- Protects four valve leads where they leave a drone's motor housing through a cast aluminium cover.
- The port is an M6 thread, 6.5 mm long, in a boss that is 10.6 mm across at its inner end.
- Leads: silicone-insulated, up to 1.5 mm each, drawn through after the bush is in.
- Constant vibration; damp and spray outside.
- It goes in from the inside, by hand, and must stay put.
- 40,000 a year.

Silicone insulation cuts easily, and a thread is a row of sharp edges, so the bush must line the whole port. EPDM stands the damp and grips by itself.

Four leads of 1.5 mm fit in a circle of 2.41 × 1.5 = 3.6 mm, so the bore is 4 mm. The body is 5.4 mm across, 0.4 mm over the thread's crests, which stand at 5 mm and are to hold it without glue. A body of 6.3 mm would squeeze into the grooves as well, but rubber keeps its volume. Even with its grooves full, the thread has only the room of a plain 5.4 mm hole, so the bore would shrink to √(5.4² − 6.3² + 4²) = 2.3 mm, and the leads would not pass. On the 5.4 mm body, the crests press 0.2 mm into a wall of 0.7 mm and displace at most 1.5 mm² of its section, which leaves a bore of √(4² − 1.5 × 4 / π) = 3.75 mm. That is little more than the leads need, so a trial must show that they pass and that the bush stays put.

It is 6.5 mm long, flush with the outer face, and its leading edge is chamfered 0.4 mm to start it in the hole. The tip is 4.6 mm across and goes in between the crests, which leave 5 mm; on a 6.3 mm body it would be 5.5 mm, too wide.

A flange, 10.3 mm across and 1.5 mm thick, sits on the boss and stops the bush from being pulled through. The transfer mould parts at this flange, so no flash lies on the gripping surface.

CAD program (CadQuery, mm):

```python
"""Wire bush. Lines the port of the valve wires"""

import cadquery as cq

SINK_T = 2.5

bore = 4
d = 5.4  # 0.4 over the thread's crests; a thicker body would close the bore
flange = 10.3
length = SINK_T + 4

result = (
    cq.Workplane("XZ")
    .polyline([(bore / 2, -1.5), (flange / 2, -1.5), (flange / 2, 0), (d / 2, 0), (d / 2, length - 0.4), (d / 2 - 0.4, length), (bore / 2, length)])
    .close()
    .revolve(360, (0, 0), (0, 1))
)
```
